- Protects the leads between the hips of a soccer robot from the ball and from forward falls.
- Datum: the lower front edge of the robot's belt, at its middle; y backward, z up, in mm.
- Belt: a 3 mm plastic wall, 54 mm high, whose front leans back by 20 mm toward the top. Two 2.9 x 9.5 mm tapping screws come through it from inside, at x ±15, 28 mm up the slope.
- The guard must reach down to a metal stay, whose front edge is at y 36, z -108 to -98, and which may back it in a blow.
- Seen from the front; a scratched one is replaced.
- Number: 4 a year.

Two screws alone would let a blow at the bottom lever the guard off. So its lower end has a wall 1 mm in front of the stay, which takes the blow after a little bending. Seen from the side the guard is a C that reaches over the belt's top edge and under its lower one, with 0.4 mm of play at each. This keeps it from sliding up or down, but the C has no lip behind the belt: only the screws keep it from coming off forward.

It is laser-sintered in PA12 and painted; four a year justify no mould, and nylon bends before it breaks.

The guard is 56 mm wide and 187 mm high. It is hollow, with 2 mm side walls, and open behind so that powder comes out. Two ribs, each 10 mm wide, stay solid for the screws.

The front skin keeps 2 mm just below the belt's lower edge, 8 mm under the foremost edge, where a fall lands. For this, the two front corners of the hollow there lie at y -115, z 612 and 613 in the model below. Only 1 mm further forward, they would thin the skin to about 1 mm, half as thick as the rest, with little more than a quarter of the strength in bending.

The part in build123d (millimetres):

```python
"""Groin guard."""

from functools import cache
from build123d import *

WALL, BLEND = 2, 1.5  # covers, and the radius of their creases
PILOT = 2.3  # for 2.9 tapping screws in nylon
BELT_Z = (617, 671)
BELT_LOW = [(73, -101), (100, -83), (107, -26), (111, 96)]
BELT_HIGH = [(71, -81), (99, -62), (104, -12), (112, 92)]
GUARD_HALF = 28
GUARD_SCREWS = [(-15, 28), (15, 28)]
GUARD_TIP_Y = -66
X = Vector(1, 0, 0)
DOWN = (Align.CENTER, Align.CENTER, Align.MAX)
CUT = Mode.SUBTRACT


def outline(points, r=0):
    """A flat polygon with corners of radius r, or of a corner's own third number."""
    turn = sum(a[0] * b[1] - b[0] * a[1] for a, b in zip(points, [*points[1:], points[0]]))
    with BuildSketch() as sketch:
        Polygon(*[p[:2] for p in (points if turn > 0 else points[::-1])], align=None)
        for p in points:
            if radius := p[2] if len(p) > 2 else r:
                fillet(sketch.vertices().sort_by_distance((p[0], p[1], 0))[0], radius)
    return sketch.sketch


def pad(points, depth, plane=Plane.XY, r=0, mode=Mode.ADD):
    """Extrudes an outline from a plane."""
    extrude(plane * outline(points, r), amount=depth, dir=plane.z_dir, mode=mode)


def holes(points, way, d, depth, lead=0):
    """Holes sunk at the points into a face that looks along way, with a 90 degree lead-in or countersink."""
    with Locations(*[Plane(tuple(p), z_dir=way) for p in points]):
        Cylinder(d / 2, depth, align=DOWN, mode=CUT)
        if lead:
            Cone(d / 2, d / 2 + lead, lead, align=DOWN, mode=CUT)


BELT_FRONT = Plane((0, BELT_LOW[0][1], BELT_Z[0]), X, (0, BELT_Z[0] - BELT_Z[1], BELT_HIGH[0][1] - BELT_LOW[0][1]))


def on_belt(depth):
    """The groin guard's screws, so far behind the belt's front."""
    return [BELT_FRONT.from_local_coords((x, y, -depth)) for x, y in GUARD_SCREWS]


@cache
def make_groin_guard():
    """Reaches over and under the front of the belt. The origin is the robot's: the brief's datum lies at y = -101, z = 617."""
    with BuildPart() as piece:
        pad([(-76, 686), (-95, 686), (-119, 620), (-96, 524), (GUARD_TIP_Y, 499), (GUARD_TIP_Y, 520), (-76, 525), (-89, 611), (-89, 616.6), (-101.15, 616.6), (-80.85, 671.4), (-76, 671.4)],
            2 * GUARD_HALF, Plane.YZ.offset(-GUARD_HALF))
        fillet([edge for facet in piece.faces() if facet.normal_at().Y < -0.5 for edge in facet.edges()], BLEND)
        pad([(-115, 613), (-94, 525), (GUARD_TIP_Y - 3, 504), (GUARD_TIP_Y - 3, 613)], 2 * (GUARD_HALF - WALL), Plane.YZ.offset(WALL - GUARD_HALF), mode=CUT)
        for x0, x1 in ((WALL - GUARD_HALF, -20), (-10, 10), (20, GUARD_HALF - WALL)):  # two ribs take its screws
            pad([(-93.5, 684), (-116.5, 620), (-115, 612), (-100, 612), (-100, 618), (-80, 671), (-80, 684)], x1 - x0, Plane.YZ.offset(x0), mode=CUT)
        holes(on_belt(0), -BELT_FRONT.z_dir, PILOT, 9)
    return piece.part


result = make_groin_guard()
```
